- Carries the serial number of a bench-mounted robot arm for the arm's whole life.
- Sits on the painted right flank of a cast pedestal. The flat part of that flank is 95 mm wide.
- A rating plate, 70 mm wide, is on the same flank. Its lower edge is 135 mm above the bench, and the serial plate goes below it.
- The foot's top blends into the flank up to about 36 mm above the bench.
- No load. Dry indoor air, wiped with cleaning cloths.
- The casting should not need extra holes for it.
- 400 a year.

The plate only has to stay legible and stay on. I cut it by laser from 0.8 mm aluminium 5052-H32 sheet and paint it. The sheet doesn't rust if the paint is scratched, and it is thin enough to lie close on the flank.

It is 70 mm wide, to line up with the rating plate above, and 20 mm high, which is enough for one line of large figures. On the 95 mm flat that leaves room at both sides, so the plate never has to follow the casting's curve.

Without a number the plate fails its only task, and one printed on the paint could wear off in years of wiping. So after painting, and before the plate is glued on, I have its own number engraved by laser, in figures 10 mm high, through the paint and 0.1 mm into the aluminium, where cloths can't wipe it off. The number differs on every plate, so the model shows the blank that they all share.

Glue holds it, so neither plate nor pedestal needs holes for it. The corners are rounded to 1 mm, so that a cloth doesn't catch and start to lift them.

The model, in CadQuery:

```python
"""Serial plate, lying on its back: the origin is the middle of the glued face, and y points up the flank.

This is the blank. After painting, each plate's own number is engraved in the middle of its front, 10 high and 0.1 deep in the metal.
"""

import cadquery as cq

SERIAL_PLATE = (70, 20, 0.8)

size = SERIAL_PLATE

result = (
    cq.Workplane("XY")
    .box(*size, centered=(True, True, False))
    .edges("|Z")
    .fillet(1)
)
```
